Two of these, face to face, make the piston of a 20 mm air cylinder, so 4,000 a year. One shape should serve both sides. Measure from the seam between them.

They sit on a 4.97 mm spigot, clamped with 2 kN between a 10 mm rod shoulder and a thin M5 nut; the outer faces lie 7.5 mm from the seam. Between them go a rubber-bonded ring magnet, 19 × 12 × 3, which must not carry the clamping force, and a 5 × 1 O-ring that seals the spigot.

Each half carries a U-cup, 20 × 14 × 2.3, and a urethane washer with its back at 6.3 mm and its striking face at 8.3 mm. The washer has an 11.6 mm hole, 0.7 mm long, which opens to 13.2 mm, and must stay on by itself. At the end of the return stroke the rear washer strikes the cylinder's rear cap, which is flat outside a pocket 10.2 mm wide at its mouth. The rod's bush and the tool plate on the rod's front end guide the piston; side play and run-out are estimated at 0.25 mm. Pressure reaches 10 bar.

All the diameters must run true to the bore, so I turn them in one chucking from 6061-T6 bar and then face the part to length.

The largest land is 19.4 mm, which leaves 0.3 mm to the cylinder against an estimated 0.25 mm of play. A wear band would cost length and another part.

The hub is 11.8 mm wide and 1.6 mm high. Two hubs make 3.2 mm, so the halves close on each other and the nut's force bypasses the 3 mm magnet. A 1 mm bevel at the bore forms half of a vee. A cord of only 0.84 mm would fit it freely, so the 1 mm O-ring is crushed tight.

The cup's groove is 14 mm across and 2.5 mm wide. Outside it, an 11.6 mm neck and a 12.6 mm lip hold the washer by a snap. The lip ends 0.8 mm below the striking face and becomes the hard stop.

CAD program (CadQuery, mm):

```python
"""Piston half. The seam between the halves is z = 0."""

import cadquery as cq

EDGE, BREAK = 0.3, 0.2  # lead-in, edge break
SPIGOT_D = 5
PISTON_D, PISTON_RIM_D, PISTON_LAND, PISTON_RIM = 19.4, 19.2, 1, 1.2  # plate and rod bush keep the lands off the bore
CUP_D = 14
CUP_GROOVE = 2.5
MAGNET_BORE = 12
MAGNET_T = 3
MAGNET_PLAY = 0.2
NECK_D, NECK_L, LIP_D, LIP_L = 11.6, 0.7, 12.6, 0.5  # the bumper snaps over the lip; once it has given 0.8, the lip lands on the cap's flange
VEE = 1
HUB_D, HUB_L = MAGNET_BORE - MAGNET_PLAY, (MAGNET_T + MAGNET_PLAY) / 2
CUP_AT = HUB_L + PISTON_LAND
PAD_AT = CUP_AT + CUP_GROOVE + PISTON_RIM
HALF_L = PAD_AT + NECK_L + LIP_L


def half_section(outline):
    """A sketch beside the z axis, from (diameter, z) corners."""
    return cq.Workplane("XZ").polyline([(d / 2, z) for d, z in outline]).close()


lip_at = PAD_AT + NECK_L
half = half_section([(SPIGOT_D + 2 * VEE, 0), (HUB_D - 2 * EDGE, 0), (HUB_D, EDGE), (HUB_D, HUB_L),  # hub of the magnet
                     (PISTON_D - 2 * EDGE, HUB_L), (PISTON_D, HUB_L + EDGE), (PISTON_D, CUP_AT),
                     (CUP_D, CUP_AT), (CUP_D, CUP_AT + CUP_GROOVE), (PISTON_RIM_D, CUP_AT + CUP_GROOVE),  # seal groove
                     (PISTON_RIM_D, PAD_AT - EDGE), (PISTON_RIM_D - 2 * EDGE, PAD_AT),
                     (NECK_D, PAD_AT), (NECK_D, lip_at), (LIP_D, lip_at), (LIP_D, HALF_L - EDGE), (LIP_D - 2 * EDGE, HALF_L),  # bumper's neck and lip
                     (SPIGOT_D + 2 * BREAK, HALF_L), (SPIGOT_D, HALF_L - BREAK), (SPIGOT_D, VEE)]).revolve(360, (0, 0), (0, 1))

result = half
```
